Two thin-section bearings, 40 × 52 × 7 mm, carry the hip of an exoskeleton. Their outer rings are pressed into seats on either side of a 2.5 mm land in the frame, with a bore of 49 mm. Their inner rings, about 43.8 mm outside, slide on a 39.98 mm shaft, and a plate with four M3 screws clamps them against its shoulder. Design what goes between the inner rings, so that the clamped pair has neither play nor strain. The joint swings slowly, and each year 1,000 are needed.

If the inner rings stood closer together than the outer ones by more than the bearings' axial play, tightening the screws would squeeze the balls; further apart by as much, and the pair would be strained the other way. A spacer just as long as the land between the seats avoids both, but leaves the axial play that radial bearings are made with. It must therefore be shorter than the land by the mean axial play of the two bearings, measured on bearings pressed into such seats. As drawn it is 2.5 mm, the land's nominal length, and would leave that play, which is some hundredths of a millimetre. The land itself may be 0.1 mm off, so each spacer must be turned over length, and faced to the land measured in its own frame less that play, before it is fitted.

The bore is 40.1 mm, so it slides over the shaft without guiding on it. The outside is 43.5 mm, just less than the inner rings, so it bears on nearly their full face and cannot touch the outer rings or seals.

At about 1 kN a screw the clamp presses with 4 kN on 223 mm², or 18 MPa. Aluminium 7075 carries that easily and is light. The spacer is turned from tube, where both faces can be cut square to the bore.

CAD program (FreeCAD, mm):

```python
"""Bearing spacer. Drawn as long as the land between the frame's two seats, and faced shorter by the bearings' axial play, so that they run clamped without play or strain."""

import FreeCAD as App
import Part
from FreeCAD import Vector

HIP_BEARING = (40, 52, 7)
HIP_BEARING_Z = (-3, 6.5)
RETAINER = (43, 2.6)


def ring(bore, d, z0, z1):
    """A plain ring about the z axis."""
    outside = Part.makeCylinder(d / 2, z1 - z0, Vector(0, 0, z0))
    return outside.cut(Part.makeCylinder(bore / 2, z1 - z0, Vector(0, 0, z0)))


HIP_SPACER = (HIP_BEARING[0] + 0.1, RETAINER[0] + 0.5, HIP_BEARING_Z[0] + HIP_BEARING[2], HIP_BEARING_Z[1])  # bore, diameter, from, to

spacer = ring(*HIP_SPACER)

result = spacer
Part.show(result)
```
